- Keeps dust and spatter out of the belt drives in a robot's forearm, under a cast cover on each side.
- Datum: the wrist's bend axis; x forward, z up, in mm.
- Each cover's rim is a round-ended shape, 96 high, with end centres at x = −264 and 0. Its wall is 4 wide.
- A lug at the front narrows from 36 high at x = 40 to a rounded tip at x = 57.
- Six M4 screws: (−306, 0), (−183, ±42), (−69, ±42) and (50, 0). Their bosses are about 16 across at the rim.
- Belts and pulleys run inside the rim.
- The gap between the machined faces, once screwed down, is 0.8 mm.
- Two per robot, 800 a year.

Left and right covers have the same rim, and the shape is symmetrical about its long axis. One flat gasket therefore serves both sides, and one steel-rule die cuts all 800.

It is 1 mm NBR sheet, squeezed to 0.8 mm. NBR tolerates the grease of the nearby wrist drives.

The frame is 5 mm wide, which covers the 4 mm wall with a little to spare. The screws sit 6 mm inside the edge, so their holes would break out through the inner edge of a plain 5 mm frame. Round each one the frame widens to a 16 mm disc with a 4.5 mm hole, which stays under the boss.

The foremost screw lies at x = 50, outside the round end. The gasket follows the cover's lug out to x = 57, so that this screw also clamps rubber and the cover stays level at its tip.

The part in FreeCAD (millimetres):

```python
"""Forearm gasket, drawn flat: x runs forward from the bend axis, y is the robot's z, and z runs through the sheet."""

import math

import FreeCAD as App
import Part
from FreeCAD import Vector

CLEAR = {3: 3.4, 4: 4.5, 5: 5.5, 6: 6.6, 8: 9, 10: 11, 12: 13.5, 16: 18}
GASKET_T = 1
GASKET_LAND = 5
CHEEK_R = 48
BODY_X = -264
COVER_TIP = 57
COVER_SCREWS = [(BODY_X - 42, 0)] + [(x, z) for x in (-183, -69) for z in (-42, 42)] + [(COVER_TIP - 7, 0)]
TIP_PLAN = [(40, -18), (COVER_TIP, -6, 6), (COVER_TIP, 6, 6), (40, 18)]  # the lug of the foremost screw


def outline(points, height):
    """A polygon extruded from the XY plane; a third number rounds that corner."""
    corners = [Vector(p[0], p[1], 0) for p in points]
    solid = Part.Face(Part.makePolygon(corners + corners[:1])).extrude(Vector(0, 0, height))
    for p in points:
        if len(p) > 2:
            middle = Vector(p[0], p[1], height / 2)
            solid = solid.makeFillet(p[2], [e for e in solid.Edges if e.CenterOfMass.distanceToPoint(middle) < 1e-4])
    return solid


def stadium(x0, x1, r, height):
    wire = Part.Wire([
        Part.LineSegment(Vector(x0, -r, 0), Vector(x1, -r, 0)).toShape(),
        Part.Arc(Vector(x1, -r, 0), Vector(x1 + r, 0, 0), Vector(x1, r, 0)).toShape(),
        Part.LineSegment(Vector(x1, r, 0), Vector(x0, r, 0)).toShape(),
        Part.Arc(Vector(x0, r, 0), Vector(x0 - r, 0, 0), Vector(x0, -r, 0)).toShape(),
    ])
    return Part.Face(wire).extrude(Vector(0, 0, height))


def boss(x, z, r, height):
    """A cylinder around a screw, its seam turned outward so that it stays clear of the room."""
    angle = math.degrees(math.atan2(z, x - min(max(x, BODY_X), 0)))
    centre = Vector(x, z, 0)
    return Part.makeCylinder(r, height, centre).rotated(centre, Vector(0, 0, 1), angle)


edge = stadium(BODY_X, 0, CHEEK_R, GASKET_T)
screws = COVER_SCREWS
bolt = 4
lug = outline(TIP_PLAN, GASKET_T)

room = stadium(BODY_X, 0, CHEEK_R - GASKET_LAND, GASKET_T)
room = room.cut([boss(x, z, 2 * bolt, GASKET_T) for x, z in screws])
holes = [Part.makeCylinder(CLEAR[bolt] / 2, GASKET_T, Vector(x, z, 0)) for x, z in screws]

part = edge.fuse(lug).removeSplitter()
part = part.cut(room).cut(holes)

result = part
Part.show(result)
```
